Behind the brush roller of a floor robot, a soft lip should stop crumbs from shooting out to the rear and hold them where the suction can take them.

It hangs from a plastic guard 2 mm thick, whose underside is 6 mm above the floor. The guard has a row of six slots, each 12 x 1.6 mm, at 26 mm pitch, and is 175 mm wide there. The roller sweeps a radius of 19.6 mm about an axis 13 mm above the guard's underside and 19.5 mm ahead of the slots' middle.

The lip drags over tile joints and rug edges at 0.28 m/s, in grit and damp. Owners should be able to replace it without tools. 60,000 a year.

A flat shape with no features across its thickness needs no mould, so I cut it from 1.5 mm rubber sheet on a steel-rule die. The sheet slips into the 1.6 mm slots and bends over joints and rug edges.

The strip is 156 mm long and hangs 5.6 mm below the guard, which leaves 0.4 mm to the floor. Touching all the time would only add drag and wear.

Six tongues hold it. Each has a neck of 11.8 mm for its slot, then a barb 0.7 mm wider than the slot on either side, and a tip that tapers to 10.4 mm. The tips are too short to pull: when the barbs enter the slots, only 0.4 mm stands out above the guard. So you pinch the strip close under the guard and push each tongue in from below, one corner first, until the barbs snap out above the guard; a hard tug takes them out again. The tongues stand only 3 mm above the guard, because higher up the roller's blades would reach them.

CAD program (build123d, mm):

```python
"""Scraper. Its barbed tongues are pushed up through the guard's slots; y = 0 is the shoulder under the guard."""

from build123d import *

WALL = 2
SCRAPER_L = 156
SCRAPER_H = 5.6
SCRAPER_T = 1.5
TONGUES, TONGUE_W, TONGUE_PITCH, TONGUE_BARB = 6, 12, 26, 0.7
ADD = Mode.ADD


def pads(w, h, *centres, r=0):
    with BuildSketch() as sketch:
        with Locations(*(centres or [(0, 0)])):
            RectangleRounded(w, h, r) if r else Rectangle(w, h)
    return sketch.sketch


def span(x0, x1, y0, y1, r=0):
    return pads(abs(x1 - x0), abs(y1 - y0), ((x0 + x1) / 2, (y0 + y1) / 2), r=r)


def outline(*corners):
    """A polygon; a third number rounds that corner."""
    turn = sum(a[0] * b[1] - a[1] * b[0] for a, b in zip(corners, corners[1:] + corners[:1]))
    with BuildSketch() as sketch:
        Polygon(*(c[:2] for c in corners[:: 1 if turn > 0 else -1]), align=None)
        for x, y, r in (c for c in corners if len(c) == 3):
            fillet(sketch.vertices().sort_by_distance((x, y, 0))[0], r)
    return sketch.sketch


def straight(sketch, z0, z1, mode=ADD, on=Plane.XY):
    """Feature: an extrusion without draft."""
    extrude(on.location * Pos(0, 0, z0) * sketch, amount=z1 - z0, dir=on.z_dir, mode=mode)


TONGUE_X = [TONGUE_PITCH * (k - (TONGUES - 1) / 2) for k in range(TONGUES)]


def flat(sketch, thickness):
    with BuildPart() as sheet:
        straight(sketch, 0, thickness)
    return sheet.part


half = TONGUE_W / 2
flank = [(half - 0.1, 0), (half - 0.1, WALL), (half + TONGUE_BARB, WALL), (half + TONGUE_BARB, WALL + 0.6), (half - 0.8, WALL + 3)]
tongue = outline(*flank, *((-x, y) for x, y in flank[::-1]))

result = flat(span(-SCRAPER_L / 2, SCRAPER_L / 2, -SCRAPER_H, 0) + [Pos(x, 0) * tongue for x in TONGUE_X], SCRAPER_T)
```
